We need tyres for the two driven wheels of a 70 kg indoor robot, 400 a year.

The hub is an anodised aluminium drum, 136 mm in diameter and 46.5 mm wide, smooth and without flanges; 4 mm of that width is a removable cover, to which nothing may be bonded. A motor inside it gives up to 12 N m. The finished wheel should be 160 to 170 mm in diameter. It runs in a plate opening 56 mm wide, centred on the tyre.

Each tyre normally carries 160 N, and about 340 N when the robot crosses the top of a ramp. It drives on vinyl, tile and concrete, climbs 10° ramps and 10 mm sills, and often turns on the spot. The robot fogs rooms with hydrogen peroxide, which also settles on the tyres. Grip matters more than long life. The tyre must not creep on the drum.

Grip comes first, so the tyre is solid natural rubber, pressed and cured in a simple ring mould. There is no air to lose, and 16 mm of rubber softens sills. Peroxide slowly hardens and cracks natural rubber, so the compound needs a non-staining antioxidant, and a tyre that shows cracks must be replaced. That costs life, which matters less here than grip.

It is moulded with a 133 mm bore and stretched 2.3% onto the 136 mm drum, where it is bonded. The stretch keeps pressure on the adhesive. The bond has little to do: 12 N m at 68 mm radius is 176 N, over about 17,700 mm² of the drum without its cover, or 0.01 MPa.

As moulded the tyre is 165 mm in diameter; on the drum it grows to about 167. At 45 mm wide it covers nearly the whole drum and leaves 5.5 mm to each side of the opening. It sits flush with the drum's outer face and laps 2.5 mm over the cover; that strip must stay free of adhesive, or the cover can't come off.

The tread is crowned by 2 mm, so the middle carries most of the load and scrubs less when the robot turns on the spot. The shoulders are rounded at 6 mm.

The part in build123d (millimetres):

```python
"""Tyre."""

from build123d import *

WHEEL_D = 165
TREAD = 45
TYRE_BORE = 133

bore = TYRE_BORE / 2
with BuildPart() as tyre:
    with BuildSketch(Plane.XZ) as section:
        with BuildLine():
            Polyline((WHEEL_D / 2 - 2, -TREAD / 2), (bore, -TREAD / 2), (bore, TREAD / 2), (WHEEL_D / 2 - 2, TREAD / 2))
            ThreePointArc((WHEEL_D / 2 - 2, TREAD / 2), (WHEEL_D / 2, 0), (WHEEL_D / 2 - 2, -TREAD / 2))
        make_face()
        fillet(section.vertices().group_by(Axis.X)[-1], 6)
    revolve(axis=Axis.Z)

result = tyre.part
```
